Three thin wires run through the last joint of a robot arm to its tool. The tool's hub turns by ±180°, and the wires may twist only in the long tube behind it. At the hub they must be held fast, or they work loose at the circuit board just above.

Design what holds them. It sits in the hub's plain bore, 12 mm across and 15 mm long, and may not stand out above it.

The wires are 1.5 mm thick and lie side by side in one row at 2 mm centres, the middle one on the axis. They are already in place when your part goes on. It has to stay put without tools or glue, and come out again for repairs. Dry, enclosed space; 100 a year.

Rubber can grip both the wires and the bore by its own squeeze, so no screw or clamp is needed. With straight sides and one thickness, it can be cut from 5 mm sheet, which needs no mould.

The disc is 12.4 mm across. In the 12 mm bore it is pressed in by 0.2 mm all round, and this holds it in place.

A single slot in the middle, 5.5 × 1.5 mm, takes the three wires in their row. It is as wide as a wire is thick, so the squeeze from the bore closes it on them.

A 1 mm slit runs from the slot to the rim. Through it the grommet opens and goes over wires that are already laid. Once pressed home, the slit narrows and the wires can't slip out. At 5 mm it fits well within the hub's 15 mm.

CAD program (OpenSCAD, mm):

```openscad
// Harness grommet size 17. Slit; grips the three wires in the tool body's hub, so that they twist only in the cable tube.

$fn = 96;

gap = 0.5;
hub_bore = 12;
tool_wire = 1.5;
grommet_t = 5;
tool_lane = tool_wire + gap;

module wire_slot() {
    hull()
        for (y = [-tool_lane, tool_lane])
            translate([0, y]) circle(d = tool_wire);
}

module grommet() {
    linear_extrude(grommet_t)
        difference() {
            circle(hub_bore / 2 + 0.2);
            wire_slot();
            translate([0, -0.5]) square([hub_bore, 1]);
        }
}

grommet();
```
